The battery of a robotic mower goes in from below. One part must close the opening and carry the pack, so that both come out together.

- Datum: middle of the opening, on the hatch's sealing face, z up.
- Pack: 1.8 kg, 48 × 150 mm, its lower edges rounded by 1.5 mm, standing on z 0. Its lugs have their undersides at z 20 and take four 4.2 mm thread-forming screws at 24 × 163 mm.
- Opening in the chassis: 54.4 × 176.4 mm, corners 7 mm, in a flat face of 61.6 × 213.6 mm at z 1.6.
- The chassis has blind holes for four 4.2 mm screws from below, at 30 × 192 mm.
- A foam seal lies between the faces and must be squeezed to 1.6 mm.
- Load: 180 N downward, the pack at 10 g when the wheels drop off an edge.
- Wet grass, stones and a hose from below. Nothing may hang lower than z -10.
- 40,000 a year.

The part is a lid and a cradle in one, so I mould it in PP-GF30, which is stiff and takes thread-forming screws.

The plate is 62 × 214 × 3 mm, practically flush with the chassis face all round. A 20 mm high wall round the pack stiffens it and enters the opening with 0.3 mm a side. Its top 3 mm slope by 18 degrees to find the hole while the fitter holds the pack overhead.

Four bosses inside the wall reach z 20 and take the lugs' screws. Spigots 1.6 mm high round the chassis screws set the seal's squeeze.

The plate is weakest between the wall's end and the screws, 8 mm apart: 90 N × 8 mm on a 62 × 3 mm section gives about 8 MPa. The wall's faces have 0.75 degrees of draft and its roots are rounded by 0.8 mm.

The part in CadQuery (millimetres):

```python
"""Battery hatch. A cradle that the battery is screwed into, so that it comes out and goes in with the hatch"""

import math
import cadquery as cq

WALL = 3.0
ROOT = 0.8
PILOT = {2.9: 2.3, 3.5: 2.8, 4.2: 3.3, 4.8: 3.8}  # holes for thread-forming screws
CLEAR = {2.9: 3.4, 3.5: 4.0, 4.2: 4.8, 4.8: 5.4, 3: 3.4, 4: 4.5, 5: 5.5, 6: 6.6}
SPIGOT = 1.6
SPIGOT_D = 6.6
BATTERY = (48, 150, 125)
CRADLE = (BATTERY[0], 170)
CRADLE_TOP = 20
LUG_HOLES = (24, 163)
BAY = (66, 218)
HATCH_HOLES = (30, 192)
UP = (0, 0, 1)
DOWN = (0, 0, -1)


def tan(degrees):
    return math.tan(math.radians(degrees))


def slab(size, z0, z1, draft, radius, grow=0):
    """A round-cornered rectangle drawn from z0 to z1, narrowing by the draft."""
    profile = (
        cq.Sketch()
        .rect(size[0] + 2 * grow, size[1] + 2 * grow)
        .vertices()
        .fillet(radius + grow)
    )
    return cq.Workplane("XY", origin=(0, 0, z0)).placeSketch(profile).extrude(z1 - z0, taper=draft)


def pins(spacing, z, d, length, way=UP, draft=0.0):
    """Four bosses or holes from a height, narrowing by the draft."""
    if draft:
        pin = cq.Solid.makeCone(d / 2, d / 2 - length * tan(draft), length, cq.Vector(0, 0, z), cq.Vector(*way))
    else:
        pin = cq.Solid.makeCylinder(d / 2, length, cq.Vector(0, 0, z), cq.Vector(*way))
    return cq.Workplane("XY").rarray(*spacing, 2, 2).eachpoint(lambda loc: pin.moved(loc), True)


HATCH_OPENING = (CRADLE[0] + 6.4, CRADLE[1] + 6.4)
HATCH, HATCH_CORNER = (BAY[0] - 4, BAY[1] - 4), 6

lead_in = CRADLE_TOP - 3
rim = (
    slab(HATCH_OPENING, 0, lead_in, 0.75, 7, -0.3)
    .union(slab(HATCH_OPENING, lead_in, CRADLE_TOP, 18, 7, -0.3 - lead_in * tan(0.75)))
    .cut(slab(CRADLE, 0, CRADLE_TOP, -0.75, 4, 0.2))
)
hatch = (
    slab(HATCH, 0, -WALL, 1, HATCH_CORNER)
    .union(rim)
    .union(pins(LUG_HOLES, 0, 9.8, CRADLE_TOP, UP, 0.75))
)

# the roots of the rim and the lugs
hatch = hatch.edges(
    cq.selectors.BoxSelector(
        (-HATCH_OPENING[0] / 2, -HATCH_OPENING[1] / 2, -0.1),
        (HATCH_OPENING[0] / 2, HATCH_OPENING[1] / 2, 0.1),
        boundingbox=True,
    )
).fillet(ROOT)

hatch = (
    hatch.cut(pins(LUG_HOLES, CRADLE_TOP, PILOT[4.2] + 0.1, CRADLE_TOP - 1, DOWN, 0.55))
    .union(pins(HATCH_HOLES, 0, SPIGOT_D, SPIGOT))
    .cut(pins(HATCH_HOLES, -WALL, CLEAR[4.2], WALL + SPIGOT))
)

result = hatch
```
